- One sheet of a permanent magnet rotor with 12 poles; top speed 9,500 rpm.
- Datum: shaft axis, with the keyways at 0° and 180°.
- Shaft: 40.03 mm, two keyways 6 mm wide, floors 17 mm from the axis; 85 N m over a core 100.8 mm long.
- Magnets: blocks 15 mm wide and 5 mm thick, magnetised through their thickness, one a pole in each pack.
- Stator bore: 76 mm.
- The core has four packs of 72 sheets. This sheet serves the two middle packs, whose poles stand at +1.25° and -1.25° from the keyways.
- End discs have six 6 mm holes on radius 25.5 mm, at 30° and every 60°.
- Heat: magnets bear 200 °C.
- Needed: 216,000 a year.

Two packs need opposite skews, so I turn the 12 pockets by 1.25° and lay the sheet the other way up for the second pack. The driving tongues and the six 5 mm vents are symmetrical and still line up, so one die serves both. At 216,000 a year the sheets are stamped, 0.35 mm thick with bonding varnish.

The rotor is 74.6 mm across, which leaves a gap of 0.7 mm. Each magnet lies flat at 33.2 mm from the axis with 0.05 mm of play on either face. The pocket's ends flare into air barriers, so that flux crosses the gap instead of returning through the iron.

That leaves bridges of 0.7 mm at the rim and webs of 0.9 mm between poles. At top speed each pole pulls with about 24 N per mm of length, or 27 MPa in a web. The bridges also bend; I estimate 210 MPa there, to be proved by spinning.

The model, in CadQuery:

```python
"""Rotor lamination."""

import math
import cadquery as cq

SHEET = 0.35
STATOR_BORE = 76
SLOTS = 18
AIR_GAP, POLES = 0.7, 12
ROTOR_D = STATOR_BORE - 2 * AIR_GAP
MAGNET_W = 15
MAGNET_T = 5
MAGNET_AT = 33.2
MAGNET_PLAY = 0.05
MAGNET_EDGE = 0.3
PACKS = 4
SKEW_STEP = 360 / math.lcm(SLOTS, POLES) / PACKS  # the packs share one cogging period, so that their cogging cancels to 0.1 N m
SKEWS = [(k - (PACKS - 1) / 2) * SKEW_STEP for k in range(PACKS)]
BRIDGE, POLE_WEB, BARRIER_R = 0.7, 0.9, 0.6  # thin, so that little flux leaks from pole to pole; 210 MPa at 9,500 rpm
VENT_D = 5
VENT_AT = 25.5
ROTOR_BORE = 40
KEYWAY_W, KEYWAY_FLOOR, KEYWAY_R, KEY_PLAY = 6, 17, 0.5, 0.05


def polar(r, angle):
    return r * math.cos(math.radians(angle)), r * math.sin(math.radians(angle))


def pocket_corners():
    """A magnet's pocket as (x, y): its ends flare into air barriers that reach under the bridges."""
    floor, roof, side = MAGNET_AT - MAGNET_T / 2 - MAGNET_PLAY, MAGNET_AT + MAGNET_T / 2 + MAGNET_PLAY, MAGNET_W / 2
    under = ROTOR_D / 2 - BRIDGE
    tip = polar(under, 180 / POLES - math.degrees(math.asin(POLE_WEB / 2 / under)))
    half = [(roof, side), tip, (floor, side)]
    return [(x, -y) for x, y in half[::-1]] + half


def magnet_pocket():
    return (
        cq.Workplane("XY")
        .polyline(pocket_corners())
        .close()
        .extrude(SHEET)
        .edges("|Z")
        .edges("not <X")
        .fillet(BARRIER_R)
        .edges("|Z")
        .edges("<X")
        .fillet(MAGNET_EDGE)
    )


def rotor_bore():
    """Two tongues drive the shaft through its keyways."""
    tongue_at = KEYWAY_FLOOR + KEYWAY_R + KEYWAY_W / 2
    tongues = (
        cq.Workplane("XY")
        .pushPoints([(tongue_at, 0), (-tongue_at, 0)])
        .rect(KEYWAY_W, KEYWAY_W - 2 * KEY_PLAY)
        .extrude(SHEET)
    )
    return cq.Workplane("XY").circle(ROTOR_BORE / 2).extrude(SHEET).cut(tongues)


VENTS = [polar(VENT_AT, 30 + 60 * k) for k in range(6)]
skew = SKEWS[2]

lamination = (
    cq.Workplane("XY")
    .circle(ROTOR_D / 2)
    .pushPoints(VENTS)
    .circle(VENT_D / 2)
    .extrude(SHEET)
    .cut(rotor_bore())
)
pocket = magnet_pocket()
for k in range(POLES):
    lamination = lamination.cut(pocket.rotate((0, 0, 0), (0, 0, 1), skew + k * 360 / POLES))

result = lamination
```
